A gas spring of 300 N holds up the feeder's front lid. Design the piece that carries its lower ball joint on the fixed lid bar; we build 60 a year.

Datum is the lower front edge of the bar, which is 80 mm deep and 25 thick. The ball's centre lies 34 mm in front of that edge and 22 below the bar's underside. Its stud points sideways, to the right as seen from the front, has an M8 thread, and puts the ball 17 mm from the face it seats on. The bar has two M5 threads in its underside, 12 and 42 mm behind the edge, 3 mm nearer to the stud's seat than the ball is.

With the lid shut the spring lies almost level, pointing forward. As the lid opens it swings up by 68 degrees past the front of the bar, and nothing may stand in its way. Caps run below, so the piece must not rust.

The ball sits beside its seat, so the spring's push bends whatever carries the stud. With a 5 mm leg the lever is 17 + 2.5 = 19.5 mm. With the lid shut the spring is pressed in and pushes with about 380 N, which gives 7,410 N mm. At the stud's hole of 9 the leg is 22 mm high, so 13 mm of width is left: about 137 MPa. A 3 mm leg would see about 360, above the yield of S355.

I laser-cut and fold an angle from 5 mm S355 and zinc-plate it. The flange lies under the bar and takes both M5 screws in holes of 5.5. The leg hangs down beside the ball and runs 46 mm out past the bar.

A full-length flange would lie right over the ball and stop the spring as it swings up. I therefore cut flange and bend away in front of the bar's edge, and only the upright leg goes on to the stud.

The part in CadQuery (millimetres):

```python
"""Strut foot bracket. Its flange ends at the bar's edge, where the spring swings up.

The origin lies at the stud's seat, above the stud's axis, level with the bar's underside and 34 in front of the bar's lower front edge.
x runs toward the ball, y backward and z up. STRUT_FOOT_Y alone is measured from the middle of the bar.
"""

import cadquery as cq

LID_BAR_W = 80
STRUT_FOOT_Y = -74
STRUT_FOOT_DROP = 22
STRUT_FOOT_SCREW_YS = (46, 76)
STRUT_T = 5
STRUT_BEND = 6.5
STRUT_EDGE = 12
STRUT_SCREW_X = 14
CLEAR = {4: 4.5, 5: 5.5, 6: 6.6, 8: 9, 10: 11, 12: 13.5, 16: 17.5, 20: 22}


def make_ball_bracket(drop, screws):
    """An angle whose flange lies over the ball; the stud sits on the face x = 0."""
    start, end = min(0, *screws) - STRUT_EDGE, max(0, *screws) + STRUT_EDGE
    middle = (start + end) / 2
    width, bottom = STRUT_SCREW_X + STRUT_EDGE, -drop - STRUT_EDGE
    screw_holes = (
        cq.Workplane("XY")
        .pushPoints([(STRUT_SCREW_X, y) for y in screws])
        .circle(CLEAR[5] / 2)
        .extrude(-STRUT_T)
    )
    stud_hole = cq.Workplane("YZ").center(0, -drop).circle(CLEAR[8] / 2).extrude(-STRUT_T)
    return (
        cq.Workplane("XZ", origin=(0, end, 0))
        .polyline([
            (-STRUT_T, 0),
            (width, 0),
            (width, -STRUT_T),
            (0, -STRUT_T),
            (0, bottom),
            (-STRUT_T, bottom),
        ])
        .close()
        .extrude(end - start)
        .edges("|Y")
        .edges(cq.selectors.NearestToPointSelector((0, middle, -STRUT_T)))
        .fillet(STRUT_BEND)
        .edges("|Y")
        .edges(cq.selectors.NearestToPointSelector((-STRUT_T, middle, 0)))
        .fillet(STRUT_BEND + STRUT_T)
        .cut(screw_holes)
        .cut(stud_hole)
    )


flange_start = -STRUT_FOOT_Y - LID_BAR_W / 2
relief_depth = STRUT_T + STRUT_BEND + 0.5
relief = (
    cq.Workplane("XY")
    .box(STRUT_T + STRUT_SCREW_X + STRUT_EDGE, flange_start + STRUT_EDGE, relief_depth, centered=False)
    .translate((-STRUT_T, -STRUT_EDGE, -relief_depth))
)

result = make_ball_bracket(STRUT_FOOT_DROP, STRUT_FOOT_SCREW_YS).cut(relief)
```
